Torque from a steel magnet ring has to reach a 76 mm propeller through this part, the crown of a small outrunner motor. Heights count from the motor's mounting face: the ring is 18 mm outside with a 16.4 mm bore, its top at 9.9 and its magnets ending at 8.2; the shaft offers a 2.02 mm seat from 10 to 12.5 above a 2.8 mm collar, the windings end at 9.4, and the propeller sits at 12.5 with M2 screws on a 5 mm circle. It carries 25 mN m and 3.2 N of upward thrust, may reach 57,000 rpm unloaded, should let air to the windings, and is made 800 times a year.

At 57,000 rpm the crown must run true and stay light. It is turned from 7075-T6, with shaft bore and ring spigot cut in one chucking so that they share an axis.

The spigot is 16.46 mm, h7, for a press fit in the 16.4 mm ring, and ends at 8.2 mm, where the magnets end. The hub's bore is 2.00 H6, which grips the 2.02 mm seat; thrust pulls the hub off the collar, so this fit carries it.

Four forked spokes are then milled. Their eight tips rest evenly round the ring, and the windows between them let air in. The underside is at 10 mm, 0.6 above the windings. The four M2 holes lie in line with the forks' stems, and the hub gives them 2.5 mm of thread.

CAD program (OpenSCAD, mm):

```openscad
// Bell top.

$fn = 96;

M2 = 2;
BELL_D = 18;
LEAD_IN = 0.2;
STATOR_D = 14;
STATOR_H = 4;
STATOR_Z = 4.2;
MAGNET_T = 1;
MAGNET_H = 4;
AIR_GAP = 0.2;
MAGNET_Z = STATOR_Z + (STATOR_H - MAGNET_H) / 2;
RING_BORE = STATOR_D + 2 * (AIR_GAP + MAGNET_T);
RING_TOP = 9.9;
SPIGOT_Z = MAGNET_Z + MAGNET_H;
SPIGOT_BORE = 15;
RING_PRESS = 0.06;
HUB_Z = 10;
HUB_TOP = 12.5;
HUB_D = 7.2;
RIM_TOP = 11;
RIM_EDGE = 0.4;
BAY_Z = 9.8;
FORKS = 4;
FORK_R = 4.3;
FORK_SPREAD = 22.5;
SPOKE_W = 1;
STEM_W = 1.8;
BAY_INNER = 3.1;
BAY_R = 1.2;
CROTCH_R = 0.55;
PROP_PCD = 5;
SHAFT_D = 2;
SHAFT_CHAMFER = 0.15;
eps = 0.01;

rim = BELL_D / 2;
spigot = (RING_BORE + RING_PRESS) / 2;
bore = SHAFT_D / 2;

// The spokes of a fork run from FORK_R to the rim at this slope.
tip = polar(rim, FORK_SPREAD);
slope = atan2(tip[1], tip[0] - FORK_R);
shift = SPOKE_W / 2 / sin(slope);
run = BELL_D / 2;
between = 360 / FORKS;

function polar(r, angle) = [r * cos(angle), r * sin(angle)];

// The point p, turned about the origin.
function turned(p, angle) =
    [p[0] * cos(angle) - p[1] * sin(angle), p[0] * sin(angle) + p[1] * cos(angle)];

// A whole outline from the corners on one side of the x axis.
function mirrored(half) = concat(
    half,
    [for (i = [len(half) - 1 : -1 : 0]) if (half[i][1] != 0) [half[i][0], -half[i][1]]]
);

module rounded(r) {
    offset(r = r) offset(delta = -r) children();
}

// The opening inside a fork.
module crotch() {
    apex = [FORK_R + shift, 0];
    rounded(CROTCH_R)
        polygon(mirrored([apex, apex + polar(run, slope)]));
}

// The opening between two forks.
module gap() {
    flank = [
        [FORK_R - shift + STEM_W / 2 / tan(slope), STEM_W / 2],
        [FORK_R - shift, 0] + polar(run, slope)
    ];
    rotate(between / 2)
        rounded(BAY_R)
            polygon(mirrored([
                [BAY_INNER, 0],
                turned(flank[0], -between / 2),
                turned(flank[1], -between / 2)
            ]));
}

module blank() {
    rotate_extrude()
        polygon([
            [bore, HUB_TOP],
            [HUB_D / 2, HUB_TOP],
            [rim - RIM_EDGE, RIM_TOP],
            [rim, RIM_TOP - RIM_EDGE],
            [rim, RING_TOP],
            [spigot, RING_TOP],
            [spigot, SPIGOT_Z + LEAD_IN],
            [spigot - LEAD_IN, SPIGOT_Z],
            [SPIGOT_BORE / 2, SPIGOT_Z],
            [SPIGOT_BORE / 2, HUB_Z],
            [bore + SHAFT_CHAMFER, HUB_Z],
            [bore, HUB_Z + SHAFT_CHAMFER]
        ]);
}

difference() {
    blank();
    for (i = [0 : FORKS - 1])
        rotate(i * between) {
            translate([0, 0, BAY_Z]) linear_extrude(HUB_TOP) crotch();
            translate([0, 0, BAY_Z]) linear_extrude(HUB_TOP) gap();
            translate([PROP_PCD / 2, 0, 0]) cylinder(d = M2, h = HUB_TOP + eps);
        }
}
```
